- Joins a level cross rail to a sloping landing leg on a drone.
- Datum: the point where the two axes cross.
- Leg: 25 mm tube with a 1 mm wall, leaning 18° from upright, its top towards the middle of the aircraft. It runs on past the joint both ways.
- Rail: 25 mm tube with a 1 mm wall, level, running inward from the joint. Its end may be cut to suit.
- Load: up to 150 N along the rail, when a 3 g landing spreads the legs or the water hose snags, and in such a landing, from the 1.8 kg lance that reaches out ahead with its weight a metre from the aircraft's middle, about 250 N downward on each front joint and 220 N upward on each rear one.
- The joint must come apart for repair and must not slip down the leg.
- Wet, with grit. Four in each aircraft, 600 a year; one shape should serve every corner.

The load is small, so grip and access shape this piece. It is milled from 6061-T6 in two directions, first along the leg and then along the rail on an angle plate. The cross holes are drilled from the side, in a third set-up.

A 25.1 mm bore lets it slide along the leg. The rail enters a blind socket 26 mm deep, whose floor is 19 mm from the leg's axis. Because of the slope, the metal between the two bores thins to about 1.6 mm there.

A cross hole for an M4 bolt goes through each tube. Bolts cannot slip as a pinch might; 150 N on the socket's two 2.2 mm walls is under 10 MPa. 250 N on the leg's two 1 mm walls is about 31 MPa, far below the yield of aluminium 6061-T6, of which the leg is made too.

Seen from the leg, the rail climbs. The body therefore reaches 30 mm up the leg but only 14 down. It is symmetrical front to back, so one shape fits all corners.

The model, in OpenSCAD:

```openscad
/* Rail clamp. The origin is where the two axes cross; z runs up the leg and x outward, so the level rail is drawn climbing toward -x. */

$fn = 96;
eps = 0.01;

CLEAR_4 = 4.5;
SEAT_PLAY = 0.1;  // of a tube, drawn to 0.05 either way, in its socket
LEAD_IN = 0.5;
TUBE_D = 25;
FITTING_D = 31;
SPLAY = 18;
RAIL_CLAMP_Z = [-14, 30];
RAIL_FLOOR = 19;
RAIL_SHOULDER = 25;
RAIL_MOUTH = 45;
RAIL_SCREW = 35;
RAIL_BOSS_D = FITTING_D - 1.5;

// Places children on the rail's axis, z pointing inward, at that distance from the origin.
module inward(distance) {
    rotate([0, SPLAY - 90, 0])
        translate([0, 0, distance])
            children();
}

// Right through, on both sides of the point.
module cross_hole(d) {
    cylinder(h = 80, d = d, center = true);
}

// The chamfer at the mouth of a bore.
module lead_in(d) {
    translate([0, 0, -eps])
        cylinder(h = LEAD_IN + 2 * eps, r1 = d / 2 + LEAD_IN + eps, r2 = d / 2 - eps);
}

module leg_body() {
    difference() {
        translate([0, 0, RAIL_CLAMP_Z[0]])
            linear_extrude(height = RAIL_CLAMP_Z[1] - RAIL_CLAMP_Z[0])
                union() {
                    circle(d = FITTING_D);
                    translate([-RAIL_MOUTH, -FITTING_D / 2])
                        square([RAIL_MOUTH, FITTING_D]);
                }
        // everything beyond the shoulder
        inward(RAIL_SHOULDER)
            translate([-60, -FITTING_D, 0])
                cube([120, 2 * FITTING_D, 60]);
    }
}

difference() {
    union() {
        leg_body();
        inward(RAIL_SHOULDER - eps)
            cylinder(h = RAIL_MOUTH - RAIL_SHOULDER + eps, d = RAIL_BOSS_D);
    }

    // leg socket
    cross_hole(TUBE_D + SEAT_PLAY);
    translate([0, 0, RAIL_CLAMP_Z[0]])
        lead_in(TUBE_D + SEAT_PLAY);
    translate([0, 0, RAIL_CLAMP_Z[1]])
        mirror([0, 0, 1])
            lead_in(TUBE_D + SEAT_PLAY);

    // rail socket
    inward(RAIL_FLOOR)
        cylinder(h = RAIL_MOUTH - RAIL_FLOOR + eps, d = TUBE_D + SEAT_PLAY);
    inward(RAIL_MOUTH)
        mirror([0, 0, 1])
            lead_in(TUBE_D + SEAT_PLAY);

    // screws
    rotate([90, 0, 0])
        cross_hole(CLEAR_4);
    inward(RAIL_SCREW)
        rotate([90, 0, 0])
            cross_hole(CLEAR_4);
}
```
